A ball-throwing robot turns its balls forward with a flat hood, carried between two slanting arms. This bracket joins the hood's back to the left arm.

The datum is the corner where the arm's inner face meets the hood's back. The hood has two M3 clearance holes, 13 and 21 mm from the arm and level with the arm's screw. The arm is a 15 mm rail with a slot 3.3 mm wide, whose lips are 1.1 mm deep. Behind the lips sits the head of a single M3 screw, 11.35 mm behind the hood. The slot runs at 50 degrees to the hood's normal, rising away from the hood, and the arm ends 4.5 mm beyond the screw.

A thrown ball pushes the hood back with about 33 N, half of it on this side, and as far as 85 mm below the screw. The hood must not swing about that screw. Indoor use, 3,000 a year.

One screw can't stop the hood from turning, so the bracket has to lock into the arm's slot. Two keys, 3.2 mm wide and 1 mm proud, lie along the slot on both sides of the screw. They stay within the 1.1 mm lips, clear of the screw's head. One is 6 mm long. The other is 2.5 mm, because the arm ends there.

The ball's push makes 16.5 N x 85 mm = 1.4 N m. With the keys' middles 8.25 mm apart, that is 170 N on each, or 68 MPa on the short one if the screw's clamping is ignored. Glass-filled nylon bears this; the play in the slot still allows a fraction of a degree.

The rest is an angle: a 29 mm leg, 2.4 mm thick, on the hood and an 18 mm leg, 3 mm thick, on the arm, with a 1.6 mm gusset at each side. It is injection moulded, and one slide forms both the keys and the screw's hole.

The part in CadQuery (millimetres):

```python
"""Left hood bracket. An angle that is keyed into the slot of a slanting arm; hand is 1 on the left arm and -1 on the right.

From the datum corner, x runs along the hood away from the arm, y up the hood and z back from it; all screws lie at y = 0.
"""

import math
import cadquery as cq

RAIL = 15
HALF = RAIL / 2
HOLE = 3.2
PLATE = 3
PANEL = 4
DRAFT = 0.6
CORNER_LEG, CORNER_HOLES, GUSSET, GUSSET_SHORT = 29, (13, 21), 1.6, 4
LAP_WALL = 2.4
HOOD_BRACKET_H, HOOD_KEY, HOOD_KEYS = 18, (3.2, 1), ((-8, -2), (2, 4.5))  # keys that lie in the arm's slot on both sides of the screw
WHEEL_R = 45
PIVOT_X = 146
ARM_REACH = 111
ARM_RANGE = (50, 75)  # the arm's lowest and highest angle above level; at the first the hood stands upright
LANE_GAP = 123  # between the flywheel that throws the ball and the liner of the ramp that leads it to the hood
RAMP_R = WHEEL_R + LANE_GAP + PANEL
FLY_X = 30
RAMP_FACE = FLY_X + RAMP_R


def polar(r, angle):
    return r * math.cos(math.radians(angle)), r * math.sin(math.radians(angle))


def slope(height):
    """What a drafted wall loses over its height."""
    return height * math.tan(math.radians(DRAFT))


def make_corner_bracket(height=CORNER_LEG, holes=CORNER_HOLES, floor=PLATE):
    """One leg along x on z = 0, the other up z on x = 0, and a gusset at each side."""
    profile = [(0, 0), (CORNER_LEG, 0), (CORNER_LEG, floor), (CORNER_LEG - GUSSET_SHORT, floor), (PLATE, height - GUSSET_SHORT),
               (PLATE - slope(GUSSET_SHORT), height), (0, height)]
    sides = cq.Workplane("XY").rect(3 * CORNER_LEG, RAIL).extrude(height + 1, taper=DRAFT)
    width = RAIL - 2 * GUSSET
    pocket = (
        cq.Workplane("XY", origin=(PLATE + CORNER_LEG / 2, 0, floor))
        .rect(CORNER_LEG, width)
        .workplane(offset=height)
        .rect(CORNER_LEG + 2 * slope(height), width + 2 * slope(height))
        .loft(ruled=True)
    )
    floor_holes = cq.Workplane("XY").pushPoints([(x, 0) for x in CORNER_HOLES]).circle(HOLE / 2).extrude(height)
    wall_holes = cq.Workplane("YZ").pushPoints([(0, z) for z in holes]).circle(HOLE / 2).extrude(PLATE)
    return (
        cq.Workplane("XZ")
        .polyline(profile)
        .close()
        .extrude(HALF, both=True)
        .intersect(sides)
        .cut(pocket)
        .cut(floor_holes)
        .cut(wall_holes)
    )


HOOD_FACE = RAMP_FACE - PIVOT_X
HOOD_STUD = polar(ARM_REACH, ARM_RANGE[0])[0] - (HOOD_FACE + PANEL)
hand = 1

slot = cq.Plane(origin=(0, 0, HOOD_STUD), xDir=(0, *polar(1, 90 - hand * ARM_RANGE[0])), normal=(-1, 0, 0))
bracket = make_corner_bracket(HOOD_BRACKET_H, (HOOD_STUD,), LAP_WALL)
for start, end in HOOD_KEYS:
    key = (
        cq.Workplane(slot)
        .workplane(offset=-0.3)
        .center((start + end) / 2, 0)
        .rect(end - start, HOOD_KEY[0])
        .extrude(HOOD_KEY[1] + 0.3)
    )
    bracket = bracket.union(key)

result = bracket
```
